Two posts stand in the nose of a quadcopter, between its lower plate and its roof.

- Clear height between the plates: 26 mm.
- M3 screws enter from both ends: 8.1 mm deep from below, 6.6 mm from above.
- Each post is buried in the cheek of a printed bumper. The plastic reaches 4.0 mm inboard and 3.5 mm outboard of the post's axis, and its bore may be any shape that leaves some wall. No wrench can reach the post once it is in.
- The posts back up the bumper in a head-on crash.
- Quantity: 600 a year.

The awkward point is tightening. With the post buried in plastic, a round one would spin with the screw. I make it from 4.5 mm hexagon bar, so a hexagonal bore in the bumper holds it while either screw is turned.

The size is a balance. The flats leave 0.75 mm of wall outside the M3 thread. The corners measure 5.2 mm across, and with 0.3 mm of play in the bore at least 0.7 mm of plastic remains on the outboard side. A 5 mm hexagon would leave less than half a millimetre there.

The material is 7075-T6 for its thread strength at such thin walls. Each post is sawn, faced to 26 mm, tapped 9 mm deep at both ends and anodised black. The corners are turned off at 45 degrees to a 4.3 mm face, which leads the post into its bore.

The part in OpenSCAD (millimetres):

```openscad
// Long post.

$fn = 96;

LONG_POST = 26;
M3 = 3;
M3_PITCH = 0.5;
POST_TAP = 9;
LONG_POST_AF = 4.5;  // hexagon bar: the bumper holds it while its screws are turned
LONG_POST_FACE = 4.3;
eps = 0.01;

// The core hole and both threads of a post.
module tap_post(length) {
    translate([0, 0, -eps])
        cylinder(d = M3 - M3_PITCH, h = length + 2 * eps);
    translate([0, 0, -eps])
        cylinder(d = M3, h = POST_TAP + eps);
    translate([0, 0, length - POST_TAP])
        cylinder(d = M3, h = POST_TAP + eps);
}

// A hexagon whose corners are turned off at 45 degrees, down to face_d at both ends.
module hexagon_bar(af, length, face_d) {
    r = 0.6 * af;
    c = r - face_d / 2;
    intersection() {
        cylinder(r = af / 2 / cos(30), h = length, $fn = 6);
        rotate_extrude()
            polygon([
                [0, 0], [face_d / 2, 0], [r, c],
                [r, length - c], [face_d / 2, length], [0, length]
            ]);
    }
}

difference() {
    hexagon_bar(LONG_POST_AF, LONG_POST, LONG_POST_FACE);
    tap_post(LONG_POST);
}
```
